A mobile robot's hub motor has a fixed axle, which lies in an open slot across the top of an aluminium carrier. This part holds it down and carries the suspension spring.

- Axle: 17 mm, with flats 14 mm apart, top and bottom; each flat is 9.6 mm wide. The upper flat stands 0.5 mm above the carrier's top face.
- Carrier: 30 mm wide along the axle. From the middle of the slot, four M5 threads lie at ±7 mm along the axle and ±14 mm across it. They take 1.5 N m.
- The axle must not turn under 12 N m.
- On top, centred, stands a spring seat 30 mm across, held by an M4 screw from above that reaches 4 mm below the seat. The spring presses with up to 158 N.
- At full travel the part enters a chassis opening that is 52 mm long across the axle.
- 400 a year.

The plate must press on the axle's flat and never on the carrier. It is flat underneath, so the 0.5 mm gap stays open and all the screw force reaches the axle.

At 1.5 N m an M5 screw pulls about 1,500 N, four pull 6,000 N. Over half the flat's width that resists 6,000 × 4.8 mm = 29 N m, against 12.

The same force bends the plate. Each pair of screws pulls 9.2 mm outside the flat's edge: 3,000 × 9.2 / 108 mm³ = 255 MPa at the centre hole, with 5 mm thickness. S235 would yield, so I use S355.

The spring seat overlaps the screw heads, so they are countersunk. The centre hole is tapped M4; 5 mm of plate keeps the 4 mm screw end off the axle. At 30 × 44 mm the plate covers the carrier's width and clears the opening by 4 mm at each end. It is laser-cut, drilled, tapped and zinc-plated.

The part in FreeCAD (millimetres):

```python
"""Axle clamp."""

import FreeCAD as App
import Part
from FreeCAD import Vector

SIDES = (-1, 1)  # either side of the middle
CLEAR = {3: 3.4, 4: 4.5, 5: 5.5, 6: 6.6, 8: 9}  # clearance holes
CARRIER_W = 30
CLAMP_T, CLAMP_SINK, CLAMP_SCREWS = 5, 11.2, [(a * 7, b * 14) for a in SIDES for b in SIDES]  # the screws take 1.5 N m


def level(spots, z, about=(0, 0)):
    return [Vector(about[0] + x, about[1] + y, z) for x, y in spots]


def holes(shape, d, spots, depth):
    for spot in spots:
        shape = shape.cut(Part.makeCylinder(d / 2, depth, spot))
    return shape


def rounded(width, height, r, thickness):
    block = Part.makeBox(width, height, thickness, Vector(-width / 2, -height / 2, 0))
    corners = [e for e in block.Edges if e.BoundBox.ZLength > thickness / 2]
    return block.makeFillet(r, corners)


clamp = rounded(CARRIER_W, 44, 4, CLAMP_T)
clamp = holes(clamp, CLEAR[5], level(CLAMP_SCREWS, 0), CLAMP_T)

# 90 degree countersinks, as deep to the tip as their radius
sink = CLAMP_SINK / 2
for spot in level(CLAMP_SCREWS, CLAMP_T - sink):
    clamp = clamp.cut(Part.makeCone(0, sink, sink, spot))

clamp = holes(clamp, 4, [Vector(0, 0, 0)], CLAMP_T)

result = clamp
Part.show(result)
```
